In a robot arm, each joint's gear motor lies inside the arm's tube. This part joins the joint's housing to the tube, and the motor must draw out through it. Distances run from the motor's front face.

- Housing: 40 mm bore up to 35 mm, with countersunk M3 screws at 6 and 18 mm, in rows at 0, 70, 110 and 180 degrees.
- Tube: 40 mm bore from 35 mm on, joined for good.
- Motor: 32 mm across.
- Flat cable, 2.4 x 11 mm, and next to it an encoder's round lead, 1.3 mm: beside the motor at 225 degrees.
- Motor plate: two dogs, 8 mm wide and 4 mm high, at 135 and 315 degrees, which bring in up to 9 N m.
- Bending: 165 N m at the worst joint.

Two of the five in each robot sit in gear cases without a tube. 500 a year.

Between a 32 mm motor and a 40 mm bore there is little room for a joint that bears 165 N m. A closed ring uses it best. I turn it from 7075-T6 and anodise it.

The bore is 32.5 mm, so the motor slides through. The outside is 39.95 mm in the housing, for a close fit, and 39.7 mm in the tube, which leaves 0.15 mm all round for adhesive. The ring is 69 mm long, so 34 mm of it is bonded.

The screws thread into the ring itself, in eight M3 holes.

The cable and the lead share a groove inside, with its floor 18.6 mm from the axis. That is 2.6 mm beyond the motor for a 2.4 mm cable. The groove spans 44 degrees, which is 13.3 mm at mid-depth; cable and lead side by side take 12.3 mm. 1.25 mm of wall remains there. Even if the whole ring were that thin, 165 N m would give 117 MPa.

Two slots in the end, 8.1 mm wide and 4.3 mm deep, take the dogs.

The part in FreeCAD (millimetres):

```python
"""Motor sleeve. A closed ring that joins a housing to its tube; the motor, with the circuit board on its tail, draws out through it.
The motor's front face lies at z = 41, and the tube lies toward +z."""

import FreeCAD as App
import Part
from FreeCAD import Vector
from math import cos, radians, sin

TUBE_BORE = 40
SOCKET_END = 76
SLEEVE_END = 110
SLEEVE_PINS = (47, 59)
MOTOR_FACE = 41
DOG_W = 8
DOG_H = 4
CABLE_ANGLE = 45
GROOVE_FLOOR = 18.6
GROOVE_SPAN = 44
EASE = 0.3
ORIGIN = Vector(0, 0, 0)
UP = Vector(0, 0, 1)


def polar(r, angle):
    return r * cos(radians(angle)), r * sin(radians(angle))


def turned(profile):
    """A solid turned about z from a lathe profile of (diameter, z)."""
    points = [Vector(d / 2, 0, z) for d, z in profile]
    return Part.Face(Part.makePolygon(points + points[:1])).revolve(ORIGIN, UP, 360)


DRUM_PINS = (0, 70, 110, 180)
# The square corners at both ends are chamfered.
MOTOR_SLEEVE = [
    (32.5 + 2 * EASE, MOTOR_FACE),
    (39.95 - 2 * EASE, MOTOR_FACE),
    (39.95, MOTOR_FACE + EASE),
    (39.95, SOCKET_END),
    (39.7, SOCKET_END + 1),
    (39.7, SLEEVE_END - EASE),
    (39.7 - 2 * EASE, SLEEVE_END),
    (32.5 + 2 * EASE, SLEEVE_END),
    (32.5, SLEEVE_END - EASE),
    (32.5, MOTOR_FACE + EASE),
]

piece = turned(MOTOR_SLEEVE)

for a in DRUM_PINS:
    for z in SLEEVE_PINS:
        way = Vector(*polar(1, 180 - a), 0)
        piece = piece.cut(Part.makeCylinder(3 / 2, TUBE_BORE, Vector(0, 0, z), way))

# The flat cable's groove, a sector seen along the motor.
groove = Part.makeCylinder(GROOVE_FLOOR, SLEEVE_END - MOTOR_FACE, Vector(0, 0, MOTOR_FACE), UP, GROOVE_SPAN)
groove.rotate(ORIGIN, UP, 180 + CABLE_ANGLE - GROOVE_SPAN / 2)
piece = piece.cut(groove)

dogs = Part.makeBox(DOG_W + 0.1, 42, DOG_H + 0.3, Vector(-DOG_W / 2 - 0.05, -21, MOTOR_FACE))
dogs.rotate(ORIGIN, UP, 180 + CABLE_ANGLE)
piece = piece.cut(dogs)

result = piece.removeSplitter()
Part.show(result)
```
